- Fixed half of the hinge that carries a robot's front hood; it also backs up a lifting eye.
- Datum: corner between the front face of a steel wall and the underside of a 5 mm steel strip that runs forward from it.
- Hinge axis: across the machine, 94 mm ahead and 11 mm above the datum. The hood's arm turns on a shoulder screw, 10 mm shoulder and M8 thread, against this part's outer face.
- The strip ends 78 mm ahead. A painted skin on it ends 82 mm ahead.
- The hood opens 65° close over the hinge: above the axis, stay within 11 mm of it.
- Lifting eye: 44 mm ahead, beside this part, 1,513 N up.
- Hinge load: up to 260 N in any direction of the hood's swing.
- 300 pieces a year.

The hinge axis lies in front of the strip and above it, so the part has to reach under the strip and then rise past its edge. One laser-cut plate does both. I choose 8 mm S235, which gives the M8 thread a full diameter of length.

The neck is 20 mm wide and its rear edge stands 84 mm ahead of the wall, 2 mm clear of the painted skin. It ends in a 10 mm radius about the axis, inside the 11 mm that the hood leaves free. With 260 N acting 11 mm above the strip's underside, the neck sees about 5 MPa. The arm runs beside the plate, some 6.5 mm from its mid-plane, and so the same load can also bend the neck sideways, with about 8 MPa. With the direct pull of under 2 MPa, all of it together stays within 15 MPa, far below the 235 MPa at which the steel yields.

At the wall the plate is 56 mm deep. Should it carry the eye's upward pull alone, 1,513 N × 44 mm gives 16 MPa there. It is welded to strip and wall, and the thread is masked when the frame is powder coated.

The part in CadQuery (millimetres):

```python
"""Hood lug, from the side: ahead is -x, up is +y, and z runs through the plate. The brief's datum lies at x = 34, y = 847."""

import cadquery as cq

ARCH_TOP = 854
SKIN_T = 2
PLATE_T = 8
HOOP_T = 5
BULKHEAD_Y = 34
GUSSET_H = 56
PIVOT_Y = -60
PIVOT_Z = 858
KNUCKLE_R = 10

top, front, back = ARCH_TOP - SKIN_T - HOOP_T, PIVOT_Y - KNUCKLE_R, PIVOT_Y + KNUCKLE_R

result = (
    cq.Workplane("XY")
    .moveTo(front, PIVOT_Z)
    .threePointArc((PIVOT_Y, PIVOT_Z + KNUCKLE_R), (back, PIVOT_Z))
    .lineTo(back, top)
    .lineTo(BULKHEAD_Y, top)
    .lineTo(BULKHEAD_Y, top - GUSSET_H)
    .lineTo(BULKHEAD_Y - 8, top - GUSSET_H)
    .lineTo(front, top - 16)
    .close()
    .moveTo(PIVOT_Y, PIVOT_Z)
    .circle(8 / 2)
    .extrude(PLATE_T)
    .edges("|Z")
    .edges(cq.selectors.NearestToPointSelector((back, top, PLATE_T / 2)))
    .fillet(3)
    .edges("|Z")
    .edges(cq.selectors.NearestToPointSelector((front, top - 16, PLATE_T / 2)))
    .fillet(12)
)
```
